A 108 mm post rises through a slot in the front cover of a simulator's base, and live electrics lie beside it. From the post's axis, the slot is 64 mm wide to each side, ends 96 mm behind, and is open to the front, where the cover starts to fold down 19 mm ahead. A fixed steel plate 33 mm below the cover's underside forms the slot's floor; it is 140 mm wide and reaches 110 mm behind the axis. Wall the slot off from the electrics, so that the cover still slides off rearward past the post. Sixty a year.

The cover leaves rearward, so the wall must travel with it and stay open at the front. That gives a U, welded under the cover. I cut it from 2 mm mild steel and fold it twice, so there are no corner joints to seal.

The inner faces are 128 mm apart, flush with the slot, which leaves 10 mm on each side of the post. The back wall starts at the slot's end. The cheeks run forward to where the cover begins to fold, so all that stays open beside the post is a 2 mm slit at each front corner, inside the fold, too narrow for a finger. At 33 mm high the U stands on the slot's floor and also props the cover's edge. Its outside width of 132 mm stays on the 140 mm plate.

CAD program (FreeCAD, mm):

```python
"""Slot skirt. The origin is amid the back wall's outer face, 98 mm behind the post's axis; z points forward and y up."""

import FreeCAD as App
import Part
from FreeCAD import Vector

TUBE = 50
FRAME_Z = 20  # underside of the tubes
FRAME_TOP = FRAME_Z + TUBE
POST_FOOT_T = 10
DECK_Z = 115
COVER_T = 2
COVER_INSET = 2
SLOT_W = 128
SLOT_Y = 96

SKIRT_H = DECK_Z - COVER_T - FRAME_TOP
COVER_EDGE = COVER_INSET + 2 * COVER_T  # from the frame's face to the start of a bend
SLOT_SKIRT_H = SKIRT_H - POST_FOOT_T


# walls the front cover's slot off from the electrics, and stands on the post's foot
x, y, length = SLOT_W / 2 - COVER_T, SLOT_SKIRT_H / 2, SLOT_Y + TUBE / 2 - COVER_EDGE - COVER_T
bend_z = 2 * COVER_T  # height of the bends' axes


def block(radius):
    """A block as wide as the cheeks' faces at that bend radius, rounded along the back wall."""
    corner = Vector(-x - radius, -y, bend_z - radius)
    box = Part.makeBox(2 * (x + radius), 2 * y, length + radius, corner)
    bends = [e for e in box.Edges if abs(e.CenterOfMass.y) < 0.01 and e.CenterOfMass.z < bend_z]
    return box.makeFillet(radius, bends)


skirt = block(2 * COVER_T).cut(block(COVER_T))

result = skirt
Part.show(result)
```
